- A row of 3.5 mm steel balls runs between a moving slider and this strip, which is the fixed half of the guide.
- Datum: the line of ball centres.
- Aluminium base: a groove 6.57 mm high, centred on the datum, with its floor 3.9 mm behind it. The base's wall face is 0.2 mm behind the datum.
- The groove has soft lips that can be rolled 0.4 mm over whatever lies in it.
- The base is 240 mm long, with a plate across each end that must seat on the base alone.
- Load: 400 N up or down on 19 balls, and sideways load too, from one row.
- Greased, under a cover, 10 to 40 °C.
- 1,200 a year.

Rolling contact at 21 N a ball on average calls for hardened steel, so the strip is 100Cr6: sawn from flat bar, grooved, hardened and ground. The race gets its last grinding in the base, which removes the error of pressing in.

The section is 3.7 × 6.6 mm, 0.03 mm higher than the groove for a press fit. Chamfers of 0.4 mm lead it in and then give the rolled lips something to hold.

The race is a gothic arch with flanks of 1.82 mm radius, 0.52 of the ball. Balls bear at 45° on both flanks, so the row takes load up, down and sideways, and pushes the strip onto its groove's floor. A 1 mm wide relief at the root holds grease; 1.8 mm of steel remains behind it. At 239.4 mm the strip stays 0.3 mm inside each end.

The part in CadQuery (millimetres):

```python
"""X rail."""

import math
import cadquery as cq

BASE_LONG = 240
SHY = 0.3                       # what is bolted to a base, or lies in it, stays so far behind its mating faces
BALL, HIGH, THICK = 3.5, 6.6, 3.7
RAIL_LEAD = 0.4
RACE_GAP = 0.2                                  # from the ball centres to the rail's and the slider's face
ARCH = 0.52                                     # radius of a gothic arch's flanks, in ball diameters
PRELOAD = 0.004                                 # the balls are picked so much larger than the races are gauged
RELIEF_WIDE, RELIEF_DEEP = 1, 0.35              # the grease groove at an arch's root

race_deep = BALL / 2 + RELIEF_DEEP
rail_long = BASE_LONG - 2 * SHY
BOTH = (1, -1)


def grid(a, b):
    return [(i * a, j * b) for i in BOTH for j in BOTH]


def arch():
    """The radius of a race's flanks, and how far their centres lie beyond the ball's, across and up: the balls bear at 45 degrees."""
    r = ARCH * BALL
    return r, (r - (BALL - PRELOAD) / 2) / math.sqrt(2)


def raceway():
    """The space that a row of balls runs in: two gothic arches, relieved at their roots"""
    r, shift = arch()
    end = cq.Workplane("YZ", origin=(SHY, 0, 0))
    s = end.circle(BALL).extrude(rail_long)
    for centre in grid(shift, shift):
        s = s.intersect(end.center(*centre).circle(r).extrude(rail_long))
    return s.union(end.slot2D(2 * race_deep, RELIEF_WIDE).extrude(rail_long))


result = (
    cq.Workplane("YZ", origin=(SHY, 0, 0))
    .center(RACE_GAP + THICK / 2, 0)
    .rect(THICK, HIGH)
    .extrude(rail_long)
    .edges("|X")
    .chamfer(RAIL_LEAD)
    .cut(raceway())
)
```
